- Holds a wheel's gearmotor and slides with it, ±9 mm, on two upright rods.
- Datum: the gearbox's mounting face, on the axle; the wheel is on the plus side.
- Gearbox: 60 mm body behind the face, 40 mm pilot 3 mm long, four M5 threads on a 52 mm circle.
- Wheel: its inner side starts at +13 mm, the middle of its tread is at +33 mm.
- Rods: 12 mm, 92 mm apart, in a plane at -9 mm. They take flanged bushes, 14 mm outside, 15 mm long with a 1 mm flange.
- Uprights beside the rods leave 132 mm between them.
- A rubber buffer above the middle, in the rods' plane, has its face 46 mm over the axle. Stops round the rods lie 35 mm under it.
- The foot that holds the rods runs below the gearbox. Its top is 37 mm under the axle, and 40 mm in a recess 32 mm wide at the middle.
- Tyre load up to 640 N, of which 366 N can reach the buffer; 10 N m peak torque.
- 80 a year.

What matters most is a short lever from tyre to rods. With the rods beside the gearbox it is 33 + 9 = 42 mm, so the gearbox has to lie inside the carrier. I mill a block of 6061-T6, 124 x 62 x 32 mm, with a 62 mm wide arch behind a 7 mm mounting plate.

The arch is open below. The gearbox reaches 30 mm under the axle and the legs only 25 mm, so a closed ring would use up the drop.

Each 31 mm leg has a through bore for two bushes, with at least 8 mm of wall. Both bores are reamed to H7 in one set-up, since a pitch error would bind the slide.

Top and bottom lie 37 mm above and 25 mm below the axle. With the bush flange that leaves 9 mm to each stop. Over the arch 6 mm remains; taken as a simple beam 62 mm long and 25 mm wide, it sees 38 MPa from the buffer's 366 N.

CAD program (FreeCAD, mm):

```python
"""Carrier. Z along the axle from the gearbox face, Y up. The gearbox lies in an arch, so that the wheel runs close to its bearings."""

import math

import FreeCAD as App
import Part
from FreeCAD import Vector

CLEAR = {3: 3.4, 4: 4.5, 5: 5.5, 6: 6.6, 8: 9}  # ISO 273 medium
GUIDE_W = 32
MOUNT_T = 7
CARRIER_L, CARRIER_BELOW, CARRIER_ABOVE, GEAR_ROOM = 124, 25, 37, 62
ROD_Y = 46
BUSH_D = 14
LEAD_IN = 0.5
PILOT_D = 40
GEAR_PCD = 52
AHEAD = Vector(0, 1, 0)


def mouths(part, d):
    """The edges of all bores of that diameter."""
    return [e for e in part.Edges if isinstance(e.Curve, Part.Circle) and abs(2 * e.Curve.Radius - d) < 0.001]


back = MOUNT_T - GUIDE_W
height = CARRIER_BELOW + CARRIER_ABOVE
carrier = Part.makeBox(CARRIER_L, height, GUIDE_W, Vector(-CARRIER_L / 2, -CARRIER_BELOW, back))

r = GEAR_ROOM / 2
arc = Part.Arc(Vector(r, 0, 0), Vector(0, r, 0), Vector(-r, 0, 0)).toShape()
sides = Part.makePolygon([Vector(-r, 0, 0), Vector(-r, -GEAR_ROOM, 0), Vector(r, -GEAR_ROOM, 0), Vector(r, 0, 0)])
arch = Part.Face(Part.Wire([arc] + sides.Edges)).extrude(Vector(0, 0, back))
carrier = carrier.cut(arch)

carrier = carrier.cut(Part.makeCylinder(PILOT_D / 2, MOUNT_T))
carrier = carrier.cut(Part.makeCone(PILOT_D / 2 + LEAD_IN, PILOT_D / 2, LEAD_IN))

for angle in (45, 135, 225, 315):
    a = math.radians(angle)
    pos = Vector(GEAR_PCD / 2 * math.cos(a), GEAR_PCD / 2 * math.sin(a), back)
    carrier = carrier.cut(Part.makeCylinder(CLEAR[5] / 2, GUIDE_W, pos))

for x in (-ROD_Y, ROD_Y):
    pos = Vector(x, -CARRIER_BELOW, back + GUIDE_W / 2)
    carrier = carrier.cut(Part.makeCylinder(BUSH_D / 2, height, pos, AHEAD))

carrier = carrier.removeSplitter()
carrier = carrier.makeChamfer(LEAD_IN, mouths(carrier, BUSH_D))

result = carrier
Part.show(result)
```
